- The fixed half of a robot shoulder's end stop: rubbery pads on the swinging arm strike it from either side.
- Datum: the reducer's axis and the outer face of its flange, z = 0.
- Seat: flange 107 mm across, round a body 84 mm across. Two M5 screws stand on a 96 mm circle, 22.5° either side of the block's middle. Two hardened 5 mm dowels, 7° either side on the same circle, stand 10 mm high.
- Pads: they bear between z = 10.5 and 31.5, with 13 kN at most.
- Room: the arm's well is 119 mm across, with its floor at z = 33. Within its travel the arm sweeps everything above z = 10.5 outside a 34° sector.
- Grease and oil mist; 800 a year.

The blow has to reach the flange without relying on small screws, so the dowels carry it: 13,000 / (2 × 19.6 mm²) = 330 MPa of shear. The block slides over them with 0.03 mm of play.

The blow also tips the block, with 13 kN × 21 mm = 273 N m. A low foot therefore reaches past both screws, to 29° each side. At 8 kN each they hold 8 × (42 + 5) = 376 N m about its edge. The foot is 9 mm high with the heads sunk flush, so the arm passes over it with 1.5 mm to spare.

Between the screws a finger rises to 31.5 mm, 32° wide and 13 mm deep. Bending at its root is about 110 MPa, which suits C45. It clears the reducer's body by 0.5 mm. The curved outline is milled from flat bar, and the block is then turned over and faced.

The part in CadQuery (millimetres):

```python
"""Shoulder stop block."""

import math
import cadquery as cq

DOWEL_SLIP = 0.03  # a hole that slides over a driving dowel takes the stock reamer that is so much over size
FLOAT = 0.5
CLEARANCE = {3: 3.4, 4: 4.5, 5: 5.5, 6: 6.6, 8: 9, 10: 11}
HEAD = {3: 5.5, 4: 7, 5: 8.5, 6: 10, 8: 13, 10: 16}  # ISO 4762


class Unit:
    """A housed strain wave reducer with its own crossed roller bearing, and the plate that joins it to its motor."""

    def __init__(self, pcd, screws, body, length):
        self.pcd = pcd
        self.screws = screws
        self.body = body
        self.length = length


UNIT_25 = Unit(pcd=96, screws=8, body=84, length=46)
UNIT_FLANGE = 10
PLATE_PILOT = 3
STOP_WIDTH = 13
STOP_END = 5.5
STOP_FOOT = 9
STOP_SUNK = 5
STOP_ROOM = 1.5
STOP_DOWEL = (5, 20)
STOP_DOWEL_TURN = 7


def ring(pcd, count, start=0.0, centre=(0, 0)):
    """The places on a bolt circle."""
    turns = [math.radians(start + 360 * k / count) for k in range(count)]
    return [(centre[0] + pcd / 2 * math.cos(t), centre[1] + pcd / 2 * math.sin(t)) for t in turns]


def stop_half(unit):
    """A stop block spans two of the reducer's screws, which lie at this angle from its middle."""
    return 180 / unit.screws


def stop_radii(unit):
    """Stop block and bumpers lie close round the reducer's body."""
    inner = unit.body / 2 + 0.5
    return inner, inner + STOP_WIDTH


def block_halves(unit):
    """Half the angles of a stop block's foot, which reaches past its screws, and of its finger, which stands between them."""
    return [stop_half(unit) + way * math.degrees(2 * STOP_END / unit.pcd) for way in (1, -1)]


def stop_dowels(unit, turn=0):
    return [ring(unit.pcd, 1, turn + way * STOP_DOWEL_TURN)[0] for way in (-1, 1)]


def stop_height(unit):
    """Of the block, from the reducer's flange to just short of the floor of the arm's well."""
    return unit.length - UNIT_FLANGE - PLATE_PILOT - STOP_ROOM


def sector(inner, outer, half, height):
    """A piece of a ring, half the angle to each side of the X axis."""
    c, s = math.cos(math.radians(half)), math.sin(math.radians(half))
    return (
        cq.Workplane("XY")
        .moveTo(inner * c, -inner * s)
        .lineTo(outer * c, -outer * s)
        .threePointArc((outer, 0), (outer * c, outer * s))
        .lineTo(inner * c, inner * s)
        .threePointArc((inner, 0), (inner * c, -inner * s))
        .close()
        .extrude(height)
    )


unit = UNIT_25

inner, outer = stop_radii(unit)
foot, finger = block_halves(unit)
block = sector(inner, outer, foot, STOP_FOOT).union(sector(inner, outer, finger, stop_height(unit)))

# screw holes and counterbores
block = (
    block.copyWorkplane(cq.Workplane("XY", origin=(0, 0, STOP_FOOT)))
    .pushPoints(ring(unit.pcd, unit.screws, -stop_half(unit))[:2])
    .cboreHole(CLEARANCE[5], HEAD[5] + 0.5, STOP_SUNK)
)

# dowels: drilled first, then reamed from below
d = STOP_DOWEL[0] + DOWEL_SLIP
depth = STOP_DOWEL[1] - UNIT_FLANGE + FLOAT
pilot, deep = round(d - 0.2, 1), depth + 1
dowel = (
    cq.Workplane("XZ")
    .polyline([
        (0, 0),
        (d / 2, 0),
        (d / 2, depth),
        (pilot / 2, depth),
        (pilot / 2, deep),
        (0, deep + pilot / 2 * math.tan(math.radians(20))),
    ])
    .close()
    .revolve(360, (0, 0), (0, 1))
)
for x, y in stop_dowels(unit):
    block = block.cut(dowel.translate((x, y, 0)))

result = block
```
